The upper end of a robot's lower arm is open on its outer side, so that a fitter can reach the screws of the elbow joint and the harness. We need a cover for it.

The arm ends there in a flat milled rim of ductile iron round an opening of 187 diameter. From the opening's centre, the rim's outer edge runs through twelve points at radius 112.5, one every 20° from -20° to 200°. From the last ones it runs straight down to (±79.5, -127.5). Corners are rounded by about 10.

The joint needn't be sealed, but it should look closed. People lean on the arm: allow 500 N in the middle. The arm swings at up to 175°/s, so nothing may rattle loose. Painted surroundings, dusty hall. 60 a year.

A flat rim calls for a flat cover, so this is a single plate of S235, cut by laser. It follows the rim's outline and stands 0.5 mm over it all round, which hides the casting's edge.

Three millimetres is stiff enough. If the rim only supports it, 500 N in the middle of the 187 opening bends it by F r² x 2.5 / (16 π D), a little over 0.4 mm.

Eight M6 screws hold it. Six stand at radius 103, the middle of the land between the opening and the outer edge. The other two, at (±70, -117), hold the lower corners, which would otherwise stand free and could rattle. With a grip of only 3 mm, screws soon lose their tension on an arm that starts and stops all day, so all eight go in with medium-strength thread lock. A hand key still undoes them, and the fitter puts on fresh thread lock each time the cover has been off. Plain 6.6 mm holes suffice, since the cover locates nothing. There are no bends, bosses or countersinks, so the laser does all the shaping. But it leaves the edges sharp, and people lean on them, so the plate goes through the tumbler, which rounds them, before it is painted.

The part in CadQuery (millimetres):

```python
"""Arm head cover, as it lies on the lower arm: the opening's centre is at y = 0, z = 870, the rim's face at x = 236, and the cover's outer side looks along +x.
The brief's x and y are y and z here."""

import math
import cadquery as cq

ARM_LENGTH = 870
CLEARANCE = {3: 3.6, 4: 4.5, 5: 5.5, 6: 6.6, 8: 9, 10: 11, 12: 13.5, 16: 17.5, 20: 22}


def polar(r, angle):
    return r * math.cos(math.radians(angle)), r * math.sin(math.radians(angle))


ARM_HEAD_RIM = 236
COVER_T = 3
HEAD_COVER = [polar(113, a) for a in range(-20, 201, 20)] + [(-80, -128), (80, -128)]
HEAD_COVER_SCREWS = [polar(103, a) for a in (-20, 20, 60, 120, 160, 200)] + [(-70, -117), (70, -117)]  # with thread lock, for their short grip
r = 10

result = (
    cq.Workplane("YZ", origin=(ARM_HEAD_RIM, 0, ARM_LENGTH))
    .polyline(HEAD_COVER)
    .close()
    .extrude(COVER_T)
    .edges("|X")
    .fillet(r)  # the tumbler rounds its edges before painting
    .faces(">X")
    .workplane(origin=(0, 0, ARM_LENGTH))
    .pushPoints(HEAD_COVER_SCREWS)
    .hole(CLEARANCE[6])
)
```
